The rod joins an air piston to the eye of a linkage; the stroke is 119 mm. Measure upward from its lower end face.

- The eye screws in from below with an M20 stud, 26 mm long. Its pin is 17 mm below the face.
- A 35 mm bush, 30 long, guides the rod. With the piston down, its lower end is at 141 mm. An O-ring for a 35 mm rod lies just above it. The rod goes in from above, lower end first.
- The piston's underside rests at 225 mm. It has a 20.1 mm bore and an 18 mm web, seals on a 20 mm diameter with an O-ring in its underside, and is held by an M20 nut.
- An M12 stop screw meets the top end at 271 mm.

Thrust is 14.4 kN down and 13.9 up. If the linkage jams with the piston down, it also pushes the pin sideways with 10.2 kN. 600 a year.

Bending decides the diameter. The pin is 158 mm below the bush, so 10.2 kN sideways gives 1.6 kNm, or about 390 MPa in a 35 mm rod. Quenched and tempered 42CrMo4 carries that. Straight thrust matters less: 13.9 kN of pull on an M20 thread is 57 MPa.

I turn the rod, chrome it against wear and corrosion, and grind it to 34.92 mm, so that it slides in the bush.

The lower end tapers by 1.5 mm in radius over 4 mm, which eases it through the O-ring. The M20 thread there is 30 mm deep and takes the whole stud.

At 225 mm the rod steps down to a 20 mm stub, and the piston sits on the step. The stub is 46 mm long. Its first 14 mm stays plain for the piston's O-ring, and the other 32 is threaded for the nut. The stub ends beyond the nut, so that the stop screw meets the rod itself. A centre hole in that end serves the grinding.

CAD program (CadQuery, mm):

```python
"""Piston rod."""

from math import cos, radians, sin, sqrt
import cadquery as cq

CENTRE_HOLE = (2.6, 4.5)  # radius and depth
OFFSET = 65
CRANK = 85
OPEN_ANGLE = -70
TRAVEL = 90
LINK_L = 62
EYE_TOP = 17


def linkage(angle):
    """The crank pin's y and z, and the height of the rod's eye, at a lever angle."""
    y, z = CRANK * cos(radians(angle)), CRANK * sin(radians(angle))
    return y, z, z + sqrt(LINK_L**2 - (OFFSET - y) ** 2)


EYE_Z = linkage(OPEN_ANGLE)[2]
STROKE = linkage(OPEN_ANGLE + TRAVEL)[2] - EYE_Z
ROD_D = 35
STUB_D = 20
STUB_L = 46
ROD_THREAD = 30
UPPER_STOP = 447.5
UPPER_STOP_L = 70
ROD_L = UPPER_STOP - UPPER_STOP_L - STROKE - EYE_Z
PITCH = {20: 2.5}


def tapped(body, d, depth):
    """A blind thread, drilled two pitches deeper."""
    body = body.faces("<Z").workplane().hole(d, depth)
    return body.faces("<Z").workplane().hole(d - PITCH[d], depth + 2 * PITCH[d])


def rod_profile():
    """From the eye's centre. The foot has a lead-in of 20 degrees for the rod seal."""
    r, shoulder = (ROD_D - 0.08) / 2, ROD_L - STUB_L
    return [
        (0, EYE_TOP),
        (r - 1.5, EYE_TOP),
        (r, EYE_TOP + 4),
        (r, shoulder - 1),
        (r - 1, shoulder),
        (STUB_D / 2, shoulder),
        (STUB_D / 2, ROD_L - 1.8),
        (STUB_D / 2 - 1.8, ROD_L),
        (CENTRE_HOLE[0], ROD_L),
        (0, ROD_L - CENTRE_HOLE[1]),
    ]


rod = cq.Workplane("XZ").polyline(rod_profile()).close().revolve(360, (0, 0, 0), (0, 1, 0))
rod = tapped(rod, STUB_D, ROD_THREAD)

result = rod
```
